- Upper flange of a 180 degree bend in an I-shaped overhead rail. The bend hangs from it.
- Datum: the bend's centre, x outward along the bend's axis of symmetry.
- Below it is a 4 mm web on a radius of 350 mm, to which it is joined.
- At x = 0, y = ±350 it meets the straights' top flanges, 46 x 5 mm. Upper faces must be flush, because tubes lie across both joints.
- M8 screws hold it from above at (72, ±355), (337, 0) and (363, 0), with nuts below, beside the web.
- Worst load: 360 N hanging under the bend's outermost point.
- Indoors, splashed with chemicals. 10 a year.

A flat bar bent edgewise to R350 would buckle and need straightening. Laser cutting from 5 mm S235 plate gives a flat half ring at once, with its four 9 mm holes in true position to the arc.

The ring runs from R327 to R373. This 46 mm width matches the straights and leaves at least 5 mm of metal outside every hole. The 5 mm thickness brings the upper faces flush.

At the outermost point the load is shared by two screws, 11 mm from the web's faces. Taking 22 mm of flange as working, 180 N x 11 / (22 x 5² / 6) = 22 MPa, so no stiffener is needed.

After welding to the web, the whole bend is powder coated.

The model, in CadQuery:

```python
"""Bend top flange."""

import cadquery as cq

ARM_TUBE = (30, 30, 2)
ARM = ARM_TUBE[0]
CLEAR = {5: 5.5, 6: 6.6, 8: 9, 10: 11}  # clearance holes by thread
FLANGE_W = 46
FLANGE_T = 5
STRAIGHT = 2300
BEND_R = 350
END_X = STRAIGHT / 2
FLANGE_GAUGE = 13
ARM_X = 1115
SPLICE_Y = 355
SPLICE_HOLE = 92  # along the tube across a joint, from its end on the straight to the bend's screw
SPLICE_X = ARM_X + ARM / 2


def half_ring(width):
    outer = BEND_R + width / 2
    inner = BEND_R - width / 2
    return (
        cq.Workplane("XY")
        .moveTo(0, -outer)
        .threePointArc((outer, 0), (0, outer))
        .lineTo(0, inner)
        .threePointArc((inner, 0), (0, -inner))
        .close()
    )


splice_x = SPLICE_X + SPLICE_HOLE - END_X

flange = (
    half_ring(FLANGE_W)
    .extrude(FLANGE_T)
    .faces(">Z")
    .workplane(origin=(0, 0, 0))
    .pushPoints([
        (splice_x, -SPLICE_Y),
        (splice_x, SPLICE_Y),
        (BEND_R - FLANGE_GAUGE, 0),
        (BEND_R + FLANGE_GAUGE, 0),
    ])
    .hole(CLEAR[8])
)

result = flange
```
